Clamp a camera window into the front of a sealed pod, so that it keeps out water jets and can be changed from outside.

- Window: 40 mm across, 3 mm thick, with a 1 mm rubber gasket on each face. The gaskets' bore is 33.5 mm.
- Pod front: a flat face with a seat 4.6 mm deep for that stack, and a 33 mm aperture behind it.
- M3 threads, 5 mm deep, at 45° on a 50 mm circle round the window's axis; cap screws with 5.5 mm heads.
- Lens: up to 27 mm clear diameter, ending 11 mm behind the pod's face. Its view should be cut as little as possible.
- A drip hood round the front leaves 65 mm across.
- Outdoor-grade finish, no glare into the lens.
- 240 a year.

The stack is 5 mm high in a 4.6 mm seat, so a flat ring pulled down onto the pod's face squeezes the gaskets by 0.4 mm. The face sets the squeeze, not the screws' torque.

The bore is 33 mm, like the aperture behind, and laps the window by 3.5 mm all round. The ring is 4 mm thick. A straight bore would clip the view 11° off the axis: 3 mm of margin over 15 mm. A 2.5 mm chamfer at the front moves the limiting edge back and opens this to 13°.

The outside diameter is 58 mm. It carries the screw heads on their 50 mm circle and stays inside the drip hood. Four 3.4 mm holes take the screws.

A plain ring suits turning. I part it from aluminium 6061-T6 tube, drill it and anodise it black against glare.

The model, in FreeCAD:

```python
"""Bezel."""

import math

import FreeCAD as App
import Part
from FreeCAD import Vector


def polar(radius, angle):
    return (radius * math.cos(math.radians(angle)), radius * math.sin(math.radians(angle)))


def circle_of(count, across, start=45):
    return [polar(across / 2, start + k * 360 / count) for k in range(count)]


CLEAR = {2: 2.4, 2.5: 2.9, 3: 3.4, 4: 4.5, 5: 5.5, 6: 6.6, 8: 9, 10: 11}
APERTURE = 33
BEZEL_D = 58
BEZEL_T = 4
BEZEL_HOLES = circle_of(4, 50)


def turned(profile):
    """Revolves a list of (radius, z) about z."""
    points = [Vector(r, 0, z) for r, z in profile]
    section = Part.Face(Part.makePolygon(points + points[:1]))
    return section.revolve(Vector(0, 0, 0), Vector(0, 0, 1), 360)


def holes(points, d, depth):
    return [Part.makeCylinder(d / 2, depth, Vector(x, y, 0)) for x, y in points]


BEZEL_OUTSIDE = [(BEZEL_D / 2 - 0.8, BEZEL_T), (BEZEL_D / 2, BEZEL_T - 0.8), (BEZEL_D / 2, 0)]
BEZEL_INSIDE = [(APERTURE / 2 + 2.5, BEZEL_T), (APERTURE / 2, BEZEL_T - 2.5), (APERTURE / 2, 0)]

bezel = turned(BEZEL_OUTSIDE + BEZEL_INSIDE[::-1])
bezel = bezel.cut(holes(BEZEL_HOLES, CLEAR[3], BEZEL_T))

result = bezel
Part.show(result)
```
